A 500 W projection bulb heats the painted aluminium housing round it. Design a screen that keeps its radiant heat off the walls, yet lets the fan's air reach the bulb from the back.

Datum: the bulb's axis, at the top of two pillars whose M3 studs, 8 long, stand at y = ±13. The lamp holder, 36 across and 20 high, is screwed onto the same studs, with the screen's floor between. The bulb is 19 across and rises 68 above the holder; its filament is 36.5 above it. It must lift 8 to unplug, then leave toward the back, +y.

Light leaves toward +x in two beams, 11.7 degrees to either side, to lenses 21 across and 75 from the filament. The room is x ±30, y −35 to +28, and 105 high. 150 a year.

Bright aluminium throws back most of the radiant heat, so I use bare 1.5 mm 5052 sheet. Roof, floor and both sides are folded up from the front, which leaves the back open for air, wires and the bulb. The corners are notched so that the four bends don't meet.

The box is 47 wide, 44 deep and 100.5 high. Inside it is 44 wide, so air has 12.5 on each side of the bulb. The bulb's top is at 1.5 + 20 + 68 = 89.5 and the roof's underside at 99; the 9.5 between lets the pins come out.

The filament is at 1.5 + 20 + 36.5 = 58, and there the +x side has a 22 mm window. At that wall the beams are centred about 5 off the axis and are some 3.4 in radius. They need 8.4 of the window's 11, which leaves room for the filament's own size. Two 3.4 holes in the floor fit the studs.

The model, in CadQuery:

```python
"""Shroud."""

import cadquery as cq

CLEAR = {3: 3.4, 4: 4.5, 5: 5.5, 6: 6.6, 8: 9, 10: 11}  # holes for metric screws

SHEET = 1.5
LAMP_PILLARS = [(0, -13), (0, 13)]
SOCKET_H = 20
LIGHT_CENTRE = 36.5
SHROUD_W, SHROUD_Y, SHROUD_H, SHROUD_WINDOW = 47, (-22, 22), 100.5, 22


def channel(plane, width, depth, half):
    """A U of sheet, extruded to both sides of the plane; its back lies along x, and its legs rise along y."""

    def block(inset):
        return (
            cq.Workplane(plane)
            .workplane(offset=-half)
            .center(0, inset + depth / 2)
            .rect(width - 2 * inset, depth)
            .extrude(2 * half)
            .edges(cq.selectors.ParallelDirSelector(plane.zDir))
            .edges("<Y")
            .fillet(2 * SHEET - inset)
        )

    return block(0).cut(block(SHEET))


(front, back), corner = SHROUD_Y, 2 * SHEET + 1.5
middle = (0, front, SHROUD_H / 2)
sides = channel(cq.Plane(middle, (1, 0, 0), (0, 0, 1)), SHROUD_W, back - front, SHROUD_H / 2 - corner)
ends = channel(cq.Plane(middle, (0, 0, 1), (-1, 0, 0)), SHROUD_H, back - front, SHROUD_W / 2 - corner)

window = (
    cq.Workplane("YZ", origin=(0, 0, SHEET + SOCKET_H + LIGHT_CENTRE))
    .circle(SHROUD_WINDOW / 2)
    .extrude(SHROUD_W)
)
screws = cq.Workplane("XY").pushPoints(LAMP_PILLARS).circle(CLEAR[3] / 2).extrude(SHEET)

result = sides.union(ends).cut(window).cut(screws)
```
